Inside a prosthetic finger, a rod makes the end joint bend along with the knuckle. Please design it. Datum is the lower pin's axis.

Both pins are 2 mm across, parallel, and 34.9 mm apart. At either end the rod runs in a slot 2.8 mm wide; between them it lies in a channel 8.3 mm wide. With the finger straight, the 3 mm pin of the end joint crosses 3.27 mm to one side of the line of centres, 29.3 mm up.

A return spring surrounds the rod, 6.6 mm outside and 5.5 mm inside. It pushes up on the rod at 24 mm with up to 7.3 N, and has to go on over the lower end.

The rod is pulled with 310 N when the fingertip takes its full static load. It moves through the whole stroke at every grip, without grease. 1,600 a year.

The slots limit the thickness, so the rod is 2.4 mm thick, apart from its collar. Both eyes have a 2.4 mm radius. The lower one measures 5.4 mm corner to corner, which just lets the 5.5 mm spring over it.

Up to 24 mm the shank is 4.2 mm wide and guides the spring from inside. There a round collar of 6.8 mm diameter takes the spring's end. Above it the shank narrows to 2.8 mm, since the joint's pin is close: 3.27 - 1.4 - 1.5 leaves 0.37 mm.

310 N on the waist of 2.8 x 2.4 mm is 46 MPa. Under the pins it is 65 MPa, the value to watch in a test.

At 1,600 a year a mould pays, and it forms the collar with the rod. Glass-filled nylon runs dry on steel pins. The eyes are moulded solid and reamed to 2.05 mm, so no weld line crosses them and the pitch comes from the jig.

The model, in build123d:

```python
"""Coupling rod."""

import math
from collections import namedtuple
from build123d import *

ROD_LENGTH = 34.9
ROD_PIN_D = 2
ROD_THICK, ROD_WIDE, ROD_EYE = 2.4, 2.8, 2.4
SPRING_D = 6.6
SPRING_COLLAR, COLLAR_T, SPRING_GUIDE = 24, 1.2, 4.2


def aim(origin, way):
    return Plane(origin, z_dir=way).location


def outline(corners):
    """A face round (u, v, radius) circles, taken anticlockwise; radius 0 is a sharp corner, a negative one a hollow."""
    rings = [(Vector(c[0], c[1]), c[2] if len(c) > 2 else 0) for c in corners]
    lines = []
    for (a, ra), (b, rb) in zip(rings, rings[1:] + rings[:1]):
        out = (b - a).normalized().rotate(Axis.Z, -math.degrees(math.acos((ra - rb) / (b - a).length)))
        lines.append((a + out * ra, b + out * rb))
    edges = []
    for (a, b), (c, _) in zip(lines, lines[1:] + lines[:1]):
        edges.append(Edge.make_line(a, b))
        if (c - b).length > 1e-6:
            edges.append(Edge.make_tangent_arc(b, b - a, c))
    return Face(Wire(edges))


def along_y(corners, y0, y1):
    """A prism of an (x, z) outline."""
    return Solid.extrude(Plane.XZ.offset(-y0) * outline(corners), (0, y1 - y0, 0))


def turned(profile):
    """A solid of (radius, z) corners about Z."""
    return Solid.revolve(Plane.XZ * outline(profile), 360, Axis.Z)


class Hole(namedtuple("Hole", "at along d depth kind drilled sink pitch", defaults=("drill", 0, 0, 0))):
    """A hole from its mouth. kind: drill, ream or tap; drilled: depth of a blind hole's drill; sink: diameter of its chamfer."""

    @property
    def lead(self):
        return self.pitch or {1.6: 0.35, 2: 0.4, 3: 0.5, 4: 0.7}[self.d]

    @property
    def drill(self):
        return round(20 * ({"drill": self.d, "ream": self.d - (0.1 if self.d < 4 else 0.2)}.get(self.kind) or self.d - self.lead)) / 20

    def room(self):
        r, core = self.d / 2, self.drill / 2
        mouth = [(self.sink / 2, -1), (self.sink / 2, 0), (r, self.sink / 2 - r)] if self.sink else [(r, 0)]
        end = [(core, self.depth), (core, self.drilled), (0, self.drilled + 0.39 * core)] if self.drilled else [(0, self.depth)]
        return aim(self.at, self.along) * turned([(0, mouth[0][1]), *dict.fromkeys([*mouth, (r, self.depth), *end])])

    def thread(self):
        return {"male": False, "d": self.d, "pitch": self.lead, "from": self.at, "to": tuple(Vector(self.at) + Vector(self.along) * self.depth)}


NEG_Y = (0, -1, 0)


def cross_hole(point, d, half, sink=0):
    """A reamed hole across a finger."""
    return Hole((point[0], half, point[1]), NEG_Y, d, 2 * half, "ream", sink=sink)


def rooms(holes):
    return [hole.room() for hole in holes]


ROD_FLANK = [(SPRING_GUIDE / 2, 4), (SPRING_GUIDE / 2, SPRING_COLLAR + 0.5), (ROD_WIDE / 2, SPRING_COLLAR + 3), (ROD_WIDE / 2, ROD_LENGTH - 2 * ROD_EYE)]
ROD_SIDE = [(0, 0, ROD_EYE), *ROD_FLANK, (0, ROD_LENGTH, ROD_EYE), *((-x, z) for x, z in ROD_FLANK[::-1])]
ROD_HOLES = [cross_hole((0, z), ROD_PIN_D + 0.05, 2) for z in (0, ROD_LENGTH)]


def coupling_rod_form():
    """Moulded with solid eyes, so that no weld line crosses them."""
    with BuildPart() as form:
        add(along_y(ROD_SIDE, -ROD_THICK / 2, ROD_THICK / 2))
        with BuildSketch(Plane.XY.offset(SPRING_COLLAR)):  # collar for the return spring, which goes on over the lower eye
            Circle(SPRING_D / 2 + 0.1)
        extrude(amount=COLLAR_T, taper=20)
    return form.part


with BuildPart() as rod:
    add(coupling_rod_form())
    add(rooms(ROD_HOLES), mode=Mode.SUBTRACT)

result = rod.part
```
